The front ring of an outdoor projector, holding its window. Datum: the barrel's front face, z = 0, on the beam's axis.
- Barrel flange: 95 mm across.
- Window: glass 77 mm across, 3 thick, on a soft sponge ring. Its front face must end up at z = 5.8, which squeezes the sponge by 30%.
- Four barrel bosses, 6.2 mm across and 6.2 high, at 90° on radius 42, take countersunk ST2.9 × 9.5 screws with 6.3 mm heads.
- A fence on the barrel, radius 39.1 to 40.6, stands 5.3 high round the glass.
- Light leaves a 44 mm circle at z = 0 and spreads about 20° to each side.
- Rain, sun and frost; the seal must be IP64.
- 100,000 a year.

The seal should not depend on how hard someone turns the screws. So the ring's outer skirt lands on the barrel's flange and its web on the four bosses, while a land at 5.8 mm holds the glass. When the plastic parts meet, the sponge is at its 30%.

I mould it in ASA for sunlight, in a plain two-plate tool. It is cored from behind to a wall of about 2.3 mm, which leaves room for the fence and bosses and avoids sinks on the visible face.

The opening is 60 mm. At the front, 8.5 mm up, the light is about 44 + 2 × 8.5 × tan 20° = 50 mm wide, so the rim does not clip it. The land overlaps the glass by 6 mm of radius before it steps back.

Four screws are few for a ring this size. It will bow a little between them and relax with time, so the squeeze there is to be tested.

CAD program (FreeCAD, mm):

```python
"""Bezel."""

import FreeCAD as App
import Part
from FreeCAD import Vector

WALL = 2.3
BEZEL_R = 47.5
BEZEL_H = 8.5
OPENING_R = 30
BEZEL_SCREW_R = 42
GLASS_T = 3
SPONGE_FITTED = 2.8
CLAMP_H, BEZEL_ROOM = SPONGE_FITTED + GLASS_T, BEZEL_H - WALL


def corner(solid, x, z):
    """Selects the round edge of a turned solid that lies nearest to this point of its side."""
    rounds = [e for e in solid.Edges if e.isClosed()]
    return min(rounds, key=lambda e: e.Vertexes[0].Point.distanceToPoint(Vector(x, 0, z)))


side = Part.Face(Part.makePolygon([Vector(x, 0, z) for x, z in [
    (BEZEL_R, 0), (BEZEL_R - 0.3, BEZEL_H), (OPENING_R + 0.2, BEZEL_H), (OPENING_R, CLAMP_H), (OPENING_R + 6, CLAMP_H),
    (OPENING_R + 8, BEZEL_ROOM), (BEZEL_R - WALL + 0.2, BEZEL_ROOM), (BEZEL_R - WALL + 0.4, 0), (BEZEL_R, 0),
]]))

bezel = side.revolve(Vector(0, 0, 0), Vector(0, 0, 1), 360)
bezel = bezel.makeFillet(1, [corner(bezel, BEZEL_R, BEZEL_H)])
bezel = bezel.makeFillet(0.4, [
    corner(bezel, OPENING_R, BEZEL_H),
    corner(bezel, BEZEL_R - WALL, BEZEL_ROOM),
])

for angle in (0, 90, 180, 270):
    hole = Part.makeCylinder(1.6, BEZEL_H + 1, Vector(BEZEL_SCREW_R, 0, 0))
    sink = Part.makeCone(0, 3.25, 3.25, Vector(BEZEL_SCREW_R, 0, BEZEL_H - 3.25))
    for tool in (hole, sink):
        tool.rotate(Vector(0, 0, 0), Vector(0, 0, 1), angle)
        bezel = bezel.cut(tool)

result = bezel
Part.show(result)
```
